- Job: hold one 21 kg battery down on a flat steel tray in an off-road cart, and carry a fuse holder where a hand can reach it.
- Battery: 175 wide, 278 long, 190 high; its sides keep the full width only up to 172. Datum is the centre of its base.
- Tray: M6 weld nuts on the long centreline, 154 mm either side of the datum.
- A foam pad, squeezed to 4 mm, lies between battery and strap.
- Terminals of 18 mm diameter stand 55 mm to one side and 110 mm toward each end; keep well clear of them.
- Fuse holder: two M4 studs on the centreline, 28 and 92 mm toward one end.
- Load: a 2 g jolt upward, about 410 N, and sideways sliding.
- Dry under a cover, but with battery gas about. Yearly need: 120.

A single cross-shaped blank of 2 mm S235, laser-cut, folded and zinc plated, does both jobs. The long arm runs over the battery lengthwise, 30 mm wide, so its edge stays 31 mm from the terminals. Its underside lies at 194 mm, the battery's height plus the squeezed foam. The legs stand 0.5 mm clear of the battery's ends.

The short arms fold down 36 mm over the sides, also with 0.5 mm of play, and stop the battery sliding sideways. They end 158 mm above the tray, and so overlap the full-width sides by 14 mm.

The feet are the weak place. Half the jolt, 206 N, acts 13.5 mm from the screw: 2.8 N m on the 23.4 x 2 mm left beside the screw hole is 178 MPa, below the 235 yield. Two 4 mm holes in the top take press-in studs for the fuse holder.

The model, in CadQuery:

```python
"""Battery strap. Spans the battery lengthwise; two tabs hold it sideways, and two studs take a fuse holder."""

import cadquery as cq

SIDES = (-1, 1)  # toward either end of the battery
Z = cq.Vector(0, 0, 1)
CLEAR = {3: 3.4, 4: 4.5, 5: 5.5, 6: 6.6, 8: 9, 10: 11, 12: 13.5}  # clearance holes by thread
BATTERY = (175, 278, 190)
STRAP_W, STRAP_T, STRAP_FOOT, STRAP_TAB, STRAP_BOLTS = 30, 2, 24, 36, 308
FOAM_FITTED = 4
FUSE_SET = 60  # from the straps' middles; the fuses stand on them, face up and clear of all else once the cover is off
GEAR_HOLES = 64


def beside(points, distance):
    """The open polyline that runs at this distance to the left of the given one."""
    points = [cq.Vector(*p) for p in points]
    normals = [Z.cross(b - a).normalized() for a, b in zip(points, points[1:])]
    return [p + (m + n) * (distance / (1 + m.dot(n))) for p, m, n in zip(points, [normals[0], *normals], [*normals, normals[-1]])]


def folded(points, t, radius):
    """The section of a bent sheet: one face follows the points, the metal lies to their left."""
    right, left = beside(points, 0), beside(points, t)
    section = cq.Sketch().polygon([*right, *left[::-1], right[0]])
    for k in range(1, len(points) - 1):
        turns_left = (right[k] - right[k - 1]).cross(right[k + 1] - right[k]).z > 0
        for corner, inner in ((left[k], turns_left), (right[k], not turns_left)):
            nearest = cq.selectors.NearestToPointSelector(corner.toTuple())
            section = section.vertices(nearest).fillet(radius if inner else radius + t).reset()
    return section


side, half, top = BATTERY[0] / 2 + 0.5, BATTERY[1] / 2 + 0.5, BATTERY[2] + FOAM_FITTED

path = [(-half - STRAP_FOOT, 0), (-half, 0), (-half, top), (half, top), (half, 0), (half + STRAP_FOOT, 0)]
strap = cq.Workplane("YZ").placeSketch(folded(path, STRAP_T, STRAP_T)).extrude(STRAP_W / 2, both=True)

tabs = [(-side, top - STRAP_TAB), (-side, top), (side, top), (side, top - STRAP_TAB)]
strap = strap.union(
    cq.Workplane("XZ").placeSketch(folded(tabs, STRAP_T, STRAP_T)).extrude(STRAP_W / 2, both=True)
)

bolt_holes = (
    cq.Workplane("XY")
    .pushPoints([(0, s * STRAP_BOLTS / 2) for s in SIDES])
    .circle(CLEAR[6] / 2)
    .extrude(STRAP_T)
)
stud_holes = (
    cq.Workplane("XY", origin=(0, 0, top))
    .pushPoints([(0, s * GEAR_HOLES / 2 - FUSE_SET) for s in SIDES])
    .circle(4 / 2)
    .extrude(STRAP_T)
)

result = strap.cut(bolt_holes).cut(stud_holes)
```
